The fourth axis of a small router turns work in a three-jaw chuck; this part carries the chuck and is driven by a gear. Measure from the front bearing's outer face, positive towards the rear. The front bearing is a 6901 (12 × 24 × 6) at 0 to 6, the rear one a 608 (8 × 22 × 7) at 39 to 46; each rests against a lip on its inner side.

Between them sits a gear with a 12 mm bore and a 3 mm cross pin at 18.5. The chuck has an M12 × 1 thread 13 mm deep, and its jaws reach 30 mm ahead of its back. Beyond 50 mm a motor leaves only 7 mm of radius. Holding torque is 1.8 N m, with 50 N sideways at the jaw tips. End play must be adjustable from the rear. The quantity is 400 a year, used in dust.

End play goes if the two bearings are squeezed towards each other. A 15 mm shoulder bears on the front inner ring, and a nut on an M5 rear stud draws the rear one inwards through an M5 washer, 10 mm across and 1 mm thick; the nut's own face is no wider than the ring's 8 mm bore. For this, the 12 mm length ends at 37 and the 8 mm journal at 45, each short of the ring face it might otherwise stop. The stud ends at 55 and its nut fits within the 7 mm radius.

C45 is turned with both journals and the stud in one set-up, then the chuck's nose true to them. The rear journal is 8.005 mm, so its ring fits tightly but can still be drawn along.

The weakest section under the chuck is the 10.4 mm thread relief: 50 N × 30 mm / 110 mm³ = 14 MPa. A 22 mm collar gives the chuck a face to tighten against, and a 4 mm hole in it takes a bar that holds the shaft meanwhile. The gear's pin hole goes right through.

CAD program (FreeCAD, mm):

```python
"""Rotary shaft. z = 0 is the shoulder that bears on the front bearing; the chuck's nose lies below it, the rear journal and its stud above."""

import FreeCAD as App
import Part
from FreeCAD import Vector

PLATE = 15
LEAD_IN = 0.5
SCREW_BEARING = (8, 12.5, 22, 7)  # 608: bore, inner ring, outside, width
ROTARY_BEARING = (12, 15.8, 24, 6)  # 6901
END_RECESS = 4
END_SEAT_DEPTH = END_RECESS + SCREW_BEARING[3]
HEAD_X = 97
PILLAR_L = 20
HEAD_LEFT, HEAD_RIGHT = HEAD_X - PILLAR_L / 2 - PLATE, HEAD_X + PILLAR_L / 2 + PLATE
REAR_RING = HEAD_RIGHT - END_SEAT_DEPTH - HEAD_LEFT  # from the shaft's shoulder to its rear bearing, a 608
SHAFT_D, SHAFT_L, JOURNAL_END = ROTARY_BEARING[0], REAR_RING - 2, REAR_RING + SCREW_BEARING[3] - 1  # both steps stop short, so that the nut takes up all end play
JOURNAL_D = SCREW_BEARING[0] + 0.005  # k5: the nut draws the rear bearing's inner ring along it
STUD_D, STUD_L, STUD_RELIEF = 5, 10, (3.7, 2)
SHOULDER_D, SHOULDER_L, COLLAR_D, COLLAR_L = 15, 1.5, 22, 7
TOMMY_D, TOMMY_DEPTH, TOMMY_AT = 4, 6, (0, -COLLAR_D / 2, -SHOULDER_L - COLLAR_L / 2)  # a bar holds the shaft while the chuck is tightened
NOSE_D, NOSE_PITCH, NOSE_L, NOSE_RELIEF = 12, 1, 12, (10.4, 2)  # M12x1 for the chuck
GEAR_X = 94
GEAR_PIN_D, GEAR_PIN_AT = 3, -3.5  # through hub and shaft, from the gear's face


def turned(*points):
    """Half the section of a round piece, from (radius, z) points."""
    corners = [Vector(x, 0, z) for x, z in points]
    return Part.Face(Part.makePolygon(corners + corners[:1]))


r, face, journal, stud, tip = SHAFT_D / 2, -SHOULDER_L - COLLAR_L, JOURNAL_D / 2, STUD_D / 2, JOURNAL_END + STUD_L
relief_r, relief_z, end = NOSE_RELIEF[0] / 2, face - NOSE_RELIEF[1], face - NOSE_L
neck_r, neck_z = STUD_RELIEF[0] / 2, JOURNAL_END + STUD_RELIEF[1]
section = turned((0, end), (NOSE_D / 2 - NOSE_PITCH, end), (NOSE_D / 2, end + NOSE_PITCH), (NOSE_D / 2, relief_z), (relief_r, relief_z), (relief_r, face),
                 (COLLAR_D / 2, face), (COLLAR_D / 2, -SHOULDER_L), (SHOULDER_D / 2, -SHOULDER_L), (SHOULDER_D / 2, 0),
                 (r, 0), (r, SHAFT_L - LEAD_IN), (r - LEAD_IN, SHAFT_L), (journal, SHAFT_L), (journal, JOURNAL_END - LEAD_IN), (journal - LEAD_IN, JOURNAL_END),
                 (neck_r, JOURNAL_END), (neck_r, neck_z), (stud, neck_z), (stud, tip - LEAD_IN), (stud - LEAD_IN, tip), (0, tip))
shaft = section.revolve(Vector(0, 0, 0), Vector(0, 0, 1), 360)

# both drills start 1 mm outside the metal
pin_hole = Part.makeCylinder(GEAR_PIN_D / 2, SHAFT_D + 2, Vector(0, -r - 1, GEAR_X + GEAR_PIN_AT - HEAD_LEFT), Vector(0, 1, 0))
tommy_hole = Part.makeCylinder(TOMMY_D / 2, TOMMY_DEPTH + 1, Vector(*TOMMY_AT) - Vector(0, 1, 0), Vector(0, 1, 0))

result = shaft.cut(pin_hole).cut(tommy_hole)
Part.show(result)
```
